- A small door in an aquarium's lid, lifted with one finger to feed the fish. It must stay open by its own weight between 100 and 110 degrees, and lie flush when shut.
- Datum: the pivot axis, centred on the hatch; y to the rear, z up.
- Hatch: 87.4 mm wide, from y = -73.7 to 8.3. The lid's top is at z = 5, and a ledge at the front edge supports the flap at z = 2.5.
- Bearings: open cradles 4.9 mm wide, in walls from x = ±43.7 to ±46.2. Retaining noses reach in to x = ±46.8 above the axis, and the arms behind them stand at x = ±48.2.
- Stops: two fixed tabs, undersides at z = -0.2, from y = -29 to -13, reaching in from the hatch's sides to x = ±33.
- Pull: 20 N at the front edge when open.
- Warm, wet air; 20,000 a year.

Past upright, the plate's weight lies behind the pivot and holds the flap open, so it needs no spring or catch, only a stop. A lip under the tail, 18 mm deep and 3 mm thick, swings forward and up against the two tabs at 105 degrees.

A 20 N pull at the edge, 73 mm from the pivot, bends the lip's root with about 1,550 Nmm. Spread over its 84 mm width that is 1,550 / 126 = 12 MPa, but the tabs touch only its ends, so it needs a test.

The flap is one ABS moulding: a plate 86 x 80 mm and 2.5 mm thick, with pins 4.5 mm across and 5 mm long. The pins end at x = ±48, so the noses cover them by 1.2 mm. They stand on ears, because their axis lies 2.5 mm under the plate. The ears also guide the flap, with 0.2 mm to the hatch's walls, while the plate itself keeps 0.7 mm.

A finger hole of 24 mm lies 50 mm in front of the pivot, with a 1.5 mm radius on its upper edge and a short collar below.

The model, in FreeCAD:

```python
"""Feeding flap. Its underside lies at z = 0 and its pivot at y = 0."""

import math

import FreeCAD as App
import Part
from FreeCAD import Vector

WALL = 2.5
DRAFT = 1
FLAP_W = 86
FLAP_PLAY = 0.7
FLAP_L = 73
FLAP_TAIL = 7
FINGER_D, FINGER_Y, FINGER_ROUND = 24, -50, 1.5
HATCH_X = FLAP_W / 2 + FLAP_PLAY
PIN_D = 4.5
PIN_L = 5
PIN_PLAY = 0.2
PIN_DROP, EAR_H, EAR_L = 2.5, 6, 12  # the pins stand on ears that run out forward under the flap
HEEL_H, HEEL_T = 18, 3  # a lip under the flap's tail swings up against two tabs of the lid
BOTH = (-1, 1)


def rounded_rect(w, d, r, y, z):
    """A wire of w x d with corners of radius r, centred on (0, y, z)."""
    arcs = []
    for i, (sx, sy) in enumerate(((1, 1), (-1, 1), (-1, -1), (1, -1))):
        centre = Vector(sx * (w / 2 - r), y + sy * (d / 2 - r), z)
        arcs.append(Part.makeCircle(r, centre, Vector(0, 0, 1), 90 * i, 90 * (i + 1)))
    edges = []
    for i, arc in enumerate(arcs):
        last = arcs[i - 1]
        start = last.valueAt(last.LastParameter)
        end = arc.valueAt(arc.FirstParameter)
        edges += [Part.makeLine(start, end), arc]
    return Part.Wire(edges)


def drafted(w, d, z0, z1, r=0, y=0):
    """A block of w x d at z0 that narrows toward z1; with no d it is round."""
    h = abs(z1 - z0)
    inset = h * math.tan(math.radians(DRAFT))
    if not d:
        return Part.makeCone(w / 2, w / 2 - inset, h, Vector(0, y, z0), Vector(0, 0, z1 - z0))
    base = rounded_rect(w, d, r, y, z0)
    end = rounded_rect(w - 2 * inset, d - 2 * inset, r - inset, y, z1)
    return Part.makeLoft([base, end], True, True)


ear_x = HATCH_X - PIN_PLAY - WALL / 2  # the ears also guide it between the hatch's walls
ear_back = FLAP_TAIL - 1
ear_top = ear_back + EAR_L
ear_foot = ear_back + PIN_D / 2

flap = drafted(FLAP_W, FLAP_L + FLAP_TAIL, 0, WALL, r=1, y=(FLAP_TAIL - FLAP_L) / 2)
flap = flap.makeFillet(0.8, [e for e in flap.Edges if e.BoundBox.ZMin > WALL - 0.01])

parts = []
for s in BOTH:
    sections = []
    for w, d, z in ((WALL, ear_top, 0), (WALL - 0.2, ear_foot, -EAR_H)):
        x0, x1 = s * ear_x - w / 2, s * ear_x + w / 2
        y0, y1 = ear_back - d, ear_back
        sections.append(
            Part.makePolygon(
                [
                    Vector(x0, y0, z),
                    Vector(x1, y0, z),
                    Vector(x1, y1, z),
                    Vector(x0, y1, z),
                    Vector(x0, y0, z),
                ]
            )
        )
    ear = Part.makeLoft(sections, True)
    pin = Part.makeCylinder(
        PIN_D / 2, PIN_L, Vector(s * FLAP_W / 2, 0, -PIN_DROP), Vector(s, 0, 0)
    )
    parts += [ear, pin]

parts.append(drafted(FLAP_W - 2, HEEL_T, 0, -HEEL_H, r=1, y=FLAP_TAIL - HEEL_T / 2))
parts.append(drafted(FINGER_D + 4, 0, 0, -4, y=FINGER_Y))

flap = flap.multiFuse(parts).cut(drafted(FINGER_D, 0, -4, WALL, y=FINGER_Y)).removeSplitter()
finger_rim = [
    e
    for e in flap.Edges
    if e.BoundBox.ZMin > WALL - 0.01
    and isinstance(e.Curve, Part.Circle)
    and e.Curve.Radius > FINGER_D / 4
]
flap = flap.makeFillet(FINGER_ROUND, finger_rim)

result = flap
Part.show(result)
```
